Air leaves the ceiling filter of a clean bench at 0.44 m/s, 487 m³/h in all. Design the screen below the filter that evens this flow over the work.

Datum: centre of the ceiling opening, x right, y back.

- The screen lies on a flat steel floor with a 750×410 mm opening.
- Six M4 studs rise through it at x 0 and ±270, y ±225. Hexagon pillars screw down on them and hold it.
- The filter's gasket is stuck on its upper face, between 755×415 and 775×435 mm. That track must be flat and unbroken.
- Two lamp-lead grommets, 13 mm across, stand at (367, 226) and (381, 226).
- Room: 782 mm in x between two end studs; y −232 to 240.

Take little pressure, since the filter alone needs 147 Pa. The underside sees UV-C and 70% ethanol. We need 1,000 a year.

The screen has to spread the air evenly, cost the fan little and give the gasket a sound seat. I punch it on a turret from 1 mm 5052 aluminium, since it is mostly one repeated hole, and powder-coat it. Aluminium won't rust at 3,600 hole edges that are wiped wet.

The holes are 5 mm, staggered at 10×8.6 mm, which leaves webs of about 5 mm in every direction. Their area is 3,600 × 19.6 = 70,700 mm², 23% of the opening. Air passes them at 0.135/0.0707 = 1.9 m/s, a dynamic pressure of 0.6 × 1.9² = 2.2 Pa, small beside the filter's 147.

The pattern fills the opening but stops at least 2.5 mm inside the gasket's track. The sheet is 780×462 mm, so it rests on 15 mm of floor at the ends and 26 mm at front and back, where the 4.5 mm stud holes are. A 32×13 mm notch in one corner clears the lead grommets and leaves the gasket's seat whole.

The part in build123d (millimetres):

```python
"""Diffuser. It lies on the hood's floor, under the pillars and the filter's gasket; the notch clears the lamp leads."""

from build123d import *

THIN = 1
CLEAR = {2.2: 2.6, 3: 3.4, 4: 4.5, 5: 5.5}
FILTER = (780, 440, 48)
PERF_D, PERF_PITCH, PERF_TILE, PERF_TILES = 5, (10, 8.6), (5, 4), (15, 12)
PILLAR_X = (-270, 0, 270)
PILLAR_PITCH = 450
DIFFUSER, DIFFUSER_NOTCH = (FILTER[0], PILLAR_PITCH + 12), (32, 13)
PILLARS = [(x, s * PILLAR_PITCH / 2) for s in (-1, 1) for x in PILLAR_X]


def perforation_tiles():
    """Middles of the diffuser's blocks of holes."""
    steps = [pitch * count for pitch, count in zip(PERF_PITCH, PERF_TILE)]
    (nx, ny), stagger = PERF_TILES, PERF_PITCH[0] / 2
    return [((i - (nx - 1) / 2) * steps[0] - stagger / 2, (j - (ny - 1) / 2) * steps[1]) for j in range(ny) for i in range(nx)]


(px, py), (nx, ny) = PERF_PITCH, PERF_TILE
with BuildSketch() as blank:
    Rectangle(*DIFFUSER)
    with Locations((DIFFUSER[0] / 2, DIFFUSER[1] / 2)):
        Rectangle(2 * DIFFUSER_NOTCH[0], 2 * DIFFUSER_NOTCH[1], mode=Mode.SUBTRACT)
    with Locations(*PILLARS):
        Circle(CLEAR[4] / 2, mode=Mode.SUBTRACT)
holes = [Wire.make_circle(PERF_D / 2, Plane((x + (i - (nx - 1) / 2 + j % 2 / 2) * px, y + (j - (ny - 1) / 2) * py, 0)))
         for x, y in perforation_tiles() for i in range(nx) for j in range(ny)]

result = Solid.extrude(Face(blank.face().outer_wire(), [*blank.face().inner_wires(), *holes]), (0, 0, THIN))
```
